- Carries the crank end of a fly reel's spindle in the front side plate, and sets the spool's end play.
- Datum: the plate's outer face. The 12 mm bore runs 3.7 mm inwards, through a 17 mm anodised boss. The nearest drain hole begins 10.75 mm from the axis.
- Spindle journal: 8.95 mm.
- The spindle's inner shoulder is 5.0 mm inside the datum, and the crank's seat 2.65 mm outside it. An acetal washer, 12 mm across and 1.2 mm thick, runs against each.
- End play wanted: 0.05 to 0.25 mm, with ±0.02 mm on each length in the stack.
- Load: about 100 N radially, 50 N of thrust inwards; bursts of 2,000 rpm.
- Wet, oiled now and then. 1,500 a year.

Subtracting two washers and 0.15 mm of play from the 7.65 mm between the spindle's faces fixes the bush at 5.1 mm long. With ±0.02 mm on four lengths the play stays within 0.07 to 0.23 mm.

It is turned from C360 brass, which cuts cleanly and runs well on an oiled steel shaft. The 9 mm bore has 0.05 mm of play, and the pressure is only 100 / (9 × 5.1) = 2.2 MPa.

A 17.4 mm collar, 1.3 mm thick, stops the bush at its depth and passes the thrust to the plate, clear of the drain holes. The inner end stands 0.1 mm proud of the boss, so the washer rubs on brass and not on anodising.

For pressing, an 11.98 mm pilot enters first and squares the bush. Then 2.5 mm of knurl at 12.03 mm grips next to the collar.

CAD program (FreeCAD, mm):

```python
"""Front bush."""

import FreeCAD as App
import Part
from FreeCAD import Vector

TIGHT = 0.03
PILOT_PLAY = 0.02
LEAD_IN = 0.3
BUSH_KNURL = 2.5
PLATE_T = 2
BUSH_D = 12
FRONT_BOSS_H = 1.7
COLLAR_D, COLLAR_T = 17.4, 1.3
FRONT_JOURNAL = 9
BUSH_PROUD = 0.1
FRONT_BUSH_L = PLATE_T + FRONT_BOSS_H + BUSH_PROUD


def bush_seat(length):
    pilot = Part.makeCylinder((BUSH_D - PILOT_PLAY) / 2, length, Vector(0, 0, -length))
    bottom = [e for e in pilot.Edges if e.BoundBox.ZMax < -length / 2]
    pilot = pilot.makeChamfer(LEAD_IN, bottom)
    knurl = Part.makeCylinder((BUSH_D + TIGHT) / 2, BUSH_KNURL, Vector(0, 0, -BUSH_KNURL))
    return pilot.fuse(knurl)


collar = Part.makeCylinder(COLLAR_D / 2, COLLAR_T)
top = [e for e in collar.Edges if e.BoundBox.ZMin > COLLAR_T / 2]
collar = collar.makeChamfer(LEAD_IN, top)

bore = Part.makeCylinder(
    FRONT_JOURNAL / 2, FRONT_BUSH_L + COLLAR_T + 2, Vector(0, 0, -FRONT_BUSH_L - 1)
)
bush = collar.fuse(bush_seat(FRONT_BUSH_L)).cut(bore).removeSplitter()

result = bush
Part.show(result)
```
